At the front of an electric spraying drone, the cables of one battery pole meet: a trunk cable, two arm cables and a small feed. This part joins them.

- It lies on four brass seats with M6 threads, 11 mm across, in one row. From the row's middle they are at −20.4, −6.8, 6.8 and 20.4 mm.
- Each cable ends in an M6 ring lug, or the feed in a fuse with an M6 tab, screwed down on top.
- Current from the trunk to the arms: 130 A in a laden hover, 310 A for 10 seconds.
- 52 V. Aluminium flanges stand 31.5 mm from the middle at both ends of the row, and must not be touched.
- Width up to 26 mm.
- Damp air with traces of fertiliser.
- 40,000 a year.

Copper carries this current in a small section, and a flat bar can be blanked and pierced in a press, which suits 40,000 a year. The joints are brushed with sealing lacquer, which keeps damp, salty air from the contact faces.

The bar is 20 x 60 x 4 mm. Its narrowest section is beside a screw hole: (20 − 6.6) × 4 = 53.6 mm². That gives at most 2.4 A/mm² in hover and 5.8 A/mm² in the 10-second peak.

The four holes are 6.6 mm, for M6 with some room for the seats' tolerance. Between holes 7 mm of copper is left, more than the bar's thickness, so the punches don't tear the webs. The 60 mm length leaves 1.5 mm to the flange at each end. The corners are rounded to 2 mm.

CAD program (CadQuery, mm):

```python
"""Front power bar."""

import cadquery as cq

CLEARANCE = {3: 3.4, 4: 4.5, 5: 5.5, 6: 6.6, 8: 8.4, 10: 10.2}

BAR_T = 4
BAR_W, BAR_STUDS = 20, [13.6 * (k - 1.5) for k in range(4)]

result = (
    cq.Workplane("XY")
    .rect(BAR_W, 60)
    .extrude(BAR_T)
    .edges("|Z")
    .fillet(2)
    .faces(">Z")
    .workplane(origin=(0, 0, BAR_T))
    .pushPoints([(0, y) for y in BAR_STUDS])
    .hole(CLEARANCE[6])
)
```
